- Body of a 370 W (steady) three-phase motor with no fan; it must shed about 117 W in air up to 40 °C. Datum: motor axis y, mid-length, z up.
- Stator: steel, 120.16 diameter, stack 80 long and centred; it runs up to 70 K warmer than the air.
- End shields: joint faces at y = ±66, each with a 126 recess 4.5 deep and four M5 holes on a 139 circle, at 0, 90, 180 and 270°.
- Terminal box on top, centred at y = −23: four M4 at (±29.5, ±28) from there, base plane at z = 81.5, on a gasket 83 x 81. Terminal board, two-pole strip and earth screw stand inside it, also on M4: the board at (±29.5, 0), the strip at (−7, −27) and the earth screw at (0, 27) from the same centre.
- Optional feet: M5 threads on both sides at x = ±59.5, y = ±23.5, z = ±43.
- Room: 170 mm wide. Hosed daily, IP55.
- 20,000 a year.

Heat leaves mainly through this piece, so it is aluminium, die cast in A380 with the fins in one go.

- Fins lie level at the sides and upright above and below, so four slides can draw along them. They taper from about 2.8 mm at the barrel to 1.8 mm, on a 10 mm pitch.
- The barrel wall is 5 mm. The 120 mm bore grips the stator by 0.16 mm; from 20 °C, where the fit is measured, to 110 °C (70 K above air at 40 °C) aluminium outgrows steel by about 0.11 mm, so about 0.05 mm of grip remains. A small step stops the stack.
- Spigots of 126 mm, 4 mm long, centre the shields. The front lugs are tapped; the rear ones have through holes with seats that keep nuts from turning.
- A hollow plinth carries the box on posts. Its rim and posts are faced together and left bare, for the gasket and for earth contact.
- The foot pads have level slots in them, which keep the metal thin enough to cast.
- A 12 mm hole leads the wires up.

The part in CadQuery (millimetres):

```python
"""Frame."""

import cadquery as cq
from math import cos, radians, sin, tan

STOCK, DRAFT = 0.5, 1.5  # machining stock and draft of the die castings
PITCH = {4: 0.7, 5: 0.8, 6: 1, 8: 1.25, 10: 1, 20: 1.5}  # thread pitches; this piece has only M4 and M5
FRAME_HALF = 66
BARREL_R = 65
BAND_R = 65.7
REGISTER_R = 63
REGISTER_L = 4
STATOR_R = 60
STACK_HALF = 40
FIN_PITCH, FIN_HALF, SIDE_FINS, UPRIGHT_FINS = 10, 61, (75, 74.5, 73, 70.5, 59.5), (75, 75, 73.5, 71, 65)
EAR_W = 13.5
EAR_TIP = 75
TIE_R = 69.5
STUD_Y = 31.5
FRAME_EAR_L = 8.5  # shorter than the shields' lugs
FOOT_X, FOOT_Z, FOOT_Y, FOOT_L, FOOT_H = 59.5, 50.5, 23.5, 21, 19.5
PAD_CORE, PAD_CORE_Y, PAD_ROOF = 3.8, 5.7, 3  # level slots either side of each foot hole keep the pads thin enough to die cast
PLINTH_Y = -23
PLINTH_W = 83
PLINTH_L = 80
PLINTH_TOP = 81.5
BOX_SCREW = (29.5, 28)
BOARD_SCREW_X = 29.5
EARTH_Y = 27
LEAD_HOLE_Y = -25
LEAD_ANGLE = 13
STRIP_AT = (-7, -27)
X, Y, Z = cq.Vector(1, 0, 0), cq.Vector(0, 1, 0), cq.Vector(0, 0, 1)
BOTH = (-1, 1)


def circle_of(radius, count, start=0):
    return [(radius * cos(radians(start + k * 360 / count)), radius * sin(radians(start + k * 360 / count))) for k in range(count)]


def corners(a, b):
    return [(i * a, j * b) for i in BOTH for j in BOTH]


class Bore:
    def __init__(self, at, along, d, depth, tapped=False):
        self.at, self.along, self.d, self.depth, self.tapped = at, along, d, depth, tapped


TIE_HOLES = ([Bore(cq.Vector(x, -FRAME_HALF, z), Y, 5, 11.5, True) for x, z in circle_of(TIE_R, 4)]
             + [Bore(cq.Vector(x, FRAME_HALF, z), Y * -1, 5.5, FRAME_EAR_L) for x, z in circle_of(TIE_R, 4)])
TOP_TIE = TIE_HOLES[1]
FOOT_HOLES = [Bore(cq.Vector(s * FOOT_X, y, z), X * -s, 5, 9.2, True) for s in BOTH for y, z in corners(FOOT_Y, FOOT_Z - 7.5)]
STUD_HOLES = [Bore(cq.Vector(s * (SIDE_FINS[0] + 0.3), y, 0), X * -s, d, d + 2)
              for s in BOTH for y, d in ((-STUD_Y, 3.5), (0, 6), (STUD_Y, 3.5))]
BOND_HOLE = Bore(cq.Vector(7 - FOOT_X, FOOT_Y + PAD_CORE_Y, FOOT_Z), Z * -1, 4, PAD_ROOF + 0.5, True)  # outer earth point, left for the installer
PLINTH_HOLES = [Bore(cq.Vector(x, PLINTH_Y + y, PLINTH_TOP), Z * -1, 4, 10.5, True)
                for x, y in corners(*BOX_SCREW) + [(-BOARD_SCREW_X, 0), (BOARD_SCREW_X, 0), (0, EARTH_Y), STRIP_AT]]
LEAD_WAY = cq.Vector(sin(radians(LEAD_ANGLE)), 0, cos(radians(LEAD_ANGLE)))
LEAD_HOLE = Bore(Y * (PLINTH_Y + LEAD_HOLE_Y) + LEAD_WAY * BARREL_R, LEAD_WAY * -1, 12, 7)


def shape(points):
    """A flat outline; a third number rounds that corner."""
    flat = cq.Sketch().face(cq.Wire.makePolygon([cq.Vector(p[0], p[1], 0) for p in points], close=True))
    for p in points:
        if len(p) > 2:
            flat = flat.vertices(cq.selectors.NearestToPointSelector((p[0], p[1], 0))).fillet(p[2]).reset()
    return flat


def turned(axis, points, at=(0, 0, 0)):
    """The section (radius, station) revolved about an axis."""
    across = Y if abs(axis.x) > 0 else X
    plane = cq.Plane(cq.Vector(at), across, across.cross(axis))
    return cq.Workplane(plane).placeSketch(shape(points)).revolve(360, (0, 0, 0), (0, 1, 0)).val()


def post(at, along, radius, length, edge=0.0, draft=DRAFT):
    """A round boss with its top at `at`, growing with draft toward its foot."""
    return turned(along, [(0, 0), (radius, 0, edge) if edge else (radius, 0), (radius + length * tan(radians(draft)), -length), (0, -length)], at)


def plain_block(length, width, height, crown, edge):
    grow = height * tan(radians(DRAFT))
    body = cq.Workplane("XZ", origin=(0, 0, -height)).wedge(
        length + 2 * grow, height, width + 2 * grow, grow, grow, length + grow, width + grow, centered=(True, False, True))
    if crown:
        body = body.edges("|X and >Z").fillet(crown)
    return body.edges().filter(lambda e: abs(e.Center().x) > length / 4 and e.Center().z > 0.1 - height).fillet(edge).val()


def block(at, along, length, width, height, crown=0.0, edge=1.2, lengthwise=X):
    """A drafted block with its top at `at`; crown rounds its two long edges."""
    return plain_block(length, width, height, crown, edge).moved(cq.Location(cq.Plane(cq.Vector(at), lengthwise, along)))


def drill_depth(hole):
    return round(hole.depth + 1.5 * PITCH[hole.d] + 0.1, 1) if hole.tapped else hole.depth


def drill_size(hole):
    return round(hole.d - PITCH[hole.d] + 0.01, 1) if hole.tapped else hole.d


def drilled(holes):
    tail = lambda h: [(drill_size(h) / 2, h.depth), (drill_size(h) / 2, drill_depth(h))] if h.tapped else []
    return [turned(h.along, [(0, -1), (h.d / 2, -1), (h.d / 2, h.depth), *tail(h), (0, drill_depth(h))], h.at) for h in holes]


def cored(holes, stock=0.3):
    """Tapered cast holes; the stock is drilled out afterwards."""
    pin = lambda r, depth: [(0, -STOCK - 0.1), (r, -STOCK - 0.1), (r - depth * tan(radians(2)), depth), (0, depth)]
    return [turned(h.along, pin(drill_size(h) / 2 - stock, h.depth), h.at) for h in holes]


def room(axis, contour, toward=0):
    """What lies between a turned contour and the radius `toward`."""
    return turned(axis, [*contour, (toward, contour[-1][1]), (toward, contour[0][1])])


def add(body, *parts):
    return body.newObject([body.val().fuse(*parts).clean()])


def cut(body, *tools):
    return body.newObject([body.val().cut(*tools).clean()])


def spun(body, axis, angle):
    return body.rotate(cq.Vector(0, 0, 0), axis, angle)


FRAME_END = [(REGISTER_R - 0.5, FRAME_HALF + REGISTER_L), (REGISTER_R - 0.02, FRAME_HALF + REGISTER_L - 0.5), (REGISTER_R - 0.02, FRAME_HALF)]
STATOR_BORE = [(STATOR_R + 0.5, -FRAME_HALF - REGISTER_L), (STATOR_R, 1.5 - FRAME_HALF - REGISTER_L), (STATOR_R, STACK_HALF), (STATOR_R - 2, STACK_HALF)]


def fin(offset, tip, start, end):
    """A tapered fin that points along x, `offset` above the axis."""
    root, low = (STATOR_R ** 2 - offset ** 2) ** 0.5, min(tip - 0.1, (74.5 ** 2 - offset ** 2) ** 0.5)
    outline = shape([(root, start - 0.6), (low, start, 3), (tip, start + 16), (tip, end - 16), (low, end, 3), (root, end + 0.6)])
    section = (
        cq.Workplane("XZ", origin=(0, FRAME_HALF, 0))
        .polyline([(root, offset - 1.7), (tip + 0.1, offset - 0.9), (tip + 0.1, offset + 0.9), (root, offset + 1.7)])
        .close()
        .extrude(2 * FRAME_HALF)
    )
    return cq.Workplane("XY", origin=(0, 0, offset - 2)).placeSketch(outline).extrude(4).intersect(section).val()


def fins(tips, start=-FIN_HALF):
    """Nine fins; the middle one is short and leaves room for the nuts. Behind the plinth it is left out."""
    upper = [fin(k * FIN_PITCH, tip, start, FIN_HALF) for k, tip in enumerate(tips) if k]
    return upper + [blade.mirror("XY") for blade in upper] + ([fin(0, tips[0], -STUD_Y - 6, STUD_Y + 6)] if start < 0 else [])


def gusset(side, up):
    """The wedge that runs from a front foot pad down to the barrel."""
    sections = []
    for y, wide, high in ((0.7 - FOOT_Y - FOOT_L / 2, FOOT_X - 0.5, FOOT_Z - 0.8), (-FOOT_Y - FOOT_L / 2 - 18, 47, FOOT_Z - 9)):
        sections.append(cq.Wire.makePolygon(
            [cq.Vector(side * x, y, up * z) for x, z in ((38, FOOT_Z - FOOT_H + 1), (wide, FOOT_Z - FOOT_H + 1),
                                                         (wide, high), (38, high + (wide - 38) * tan(radians(DRAFT))))], close=True))
    return cq.Solid.makeLoft(sections)


def frame_casting():
    end, tip, top = FRAME_HALF + STOCK, FRAME_HALF + REGISTER_L, PLINTH_TOP + STOCK
    half = [(BARREL_R, FIN_HALF + 1), (BAND_R, FIN_HALF + 1.5), (BAND_R, end), (REGISTER_R + STOCK, end), (REGISTER_R + 0.4, tip), (0, tip)]

    # Plinth, with posts for the box, the board, the strip and the earth screw
    frame = (
        cq.Workplane("XY", origin=(0, PLINTH_Y, 40))
        .placeSketch(cq.Sketch().rect(PLINTH_W + 1.5, PLINTH_L + 1.5).vertices().fillet(6))
        .extrude(top - 40, taper=1)
    )
    well = (
        cq.Workplane(cq.Plane(cq.Vector(0, PLINTH_Y, top), X, Z * -1))
        .placeSketch(cq.Sketch().rect(PLINTH_W - 6, PLINTH_L - 6).vertices().fillet(3))
        .extrude(top - 45, taper=1)
    )
    frame = cut(frame, well.val())
    frame = add(frame, *[post(h.at + Z * STOCK, Z, h.d, 26, draft=1) for h in PLINTH_HOLES])
    frame = add(frame, turned(Y, [(r, -y) for r, y in half[::-1]] + half))

    # Fins: level at the sides, upright below and behind the plinth
    side = fins(SIDE_FINS)
    frame = add(frame, *side, *[spun(blade, Y, 180) for blade in side], *[spun(blade, Y, 90) for blade in fins(UPRIGHT_FINS)],
                *[spun(blade, Y, -90) for blade in fins(UPRIGHT_FINS, PLINTH_Y + PLINTH_L / 2 + 7)])

    # Lugs for the shields, studs on the middle fins, and pads for feet with a gusset before and a step behind
    lug = block((EAR_TIP, end - (FRAME_EAR_L + STOCK) / 2, 0), X, FRAME_EAR_L, EAR_W - 0.6, 13, 2, 0.4, Y)
    nut_seat = block((TIE_R - 4.1, FRAME_HALF - FRAME_EAR_L - 2, 0), X, 7, 8, 3, edge=0.4, lengthwise=Y)  # keeps the nut from turning
    pad = block((FOOT_X + 0.2, 0, 0), X, FOOT_L, FOOT_H - 0.6, 20, edge=0.6, lengthwise=Y)
    frame = add(
        frame,
        *[spun(spun(lug, Z, flip), Y, 90 * k) for k in range(4) for flip in (0, 180)],
        *[spun(nut_seat, Y, 90 * k) for k in range(4)],
        *[post(h.at, h.along * -1, h.d, 12, 0.5) for h in STUD_HOLES],
        *[spun(pad.translate(cq.Vector(0, y, z)), Z, flip) for flip in (0, 180) for y, z in corners(FOOT_Y, FOOT_Z - FOOT_H / 2)],
        *[gusset(s, up) for s, up in corners(1, 1)],
        *[block((s * 47.5, FOOT_Y + FOOT_L / 2 + 1, up * (FOOT_Z - 5.5)), X * s, 4.5, 10, 8, edge=0.6, lengthwise=Y) for s, up in corners(1, 1)],
    )
    # Keeps the top screw's hole blind, so that it doesn't open the terminal well
    frame = add(frame, block((0, 12 - FRAME_HALF, EAR_TIP - 0.1), Z, 9, 10, 13, 2, 0.4, Y))

    # Cored pads and gussets, which leave the barrel whole; then the bore and the holes
    slots = cq.Plane(X * -(FOOT_X + 0.3), Y, X)
    pad_slots = (
        cq.Workplane(slots)
        .pushPoints([(y + s * PAD_CORE_Y, z) for y, z in corners(FOOT_Y, FOOT_Z - FOOT_H / 2 - 0.75) for s in BOTH])
        .slot2D(FOOT_H - PAD_ROOF - 1.5, PAD_CORE, 90)
        .extrude(17, taper=1)
    )
    gusset_slots = (
        cq.Workplane(slots)
        .pushPoints([(-FOOT_Y - FOOT_L / 2 - 2.5, up * (FOOT_Z - 11)) for up in BOTH])
        .slot2D(11, PAD_CORE, 90)
        .extrude(17, taper=1)
    )
    barrel = room(Y, [(BARREL_R - 0.3, -tip), (BARREL_R - 0.3, tip)])
    blades = [cut(body, barrel).val() for body in (pad_slots, gusset_slots)]
    frame = cut(frame, *blades, *[spun(blade, Y, 180) for blade in blades])
    return cut(
        frame,
        room(Y, [(STATOR_R - 0.25, -tip), (STATOR_R - 1.3, STACK_HALF + 2), (STATOR_R - 0.2, STACK_HALF + 8), (STATOR_R + 0.2, tip)]),
        *cored(STUD_HOLES, 0),
        *cored(FOOT_HOLES + [Bore(h.at, h.along, h.d, 9, h.tapped) for h in PLINTH_HOLES] + [TOP_TIE]),
    )


frame = frame_casting()
# the gasket's land and the posts are faced, and stay bare
frame = frame.cut(
    cq.Workplane("XY", origin=(0, PLINTH_Y, PLINTH_TOP)).box(PLINTH_W + 5, PLINTH_L + 5, 2 * STOCK, centered=(True, True, False)))
frame = cut(frame, room(Y, FRAME_END, 90), room(Y * -1, FRAME_END, 90), room(Y, STATOR_BORE),
            *drilled(TIE_HOLES + FOOT_HOLES + PLINTH_HOLES + [BOND_HOLE, LEAD_HOLE]))

result = frame
```
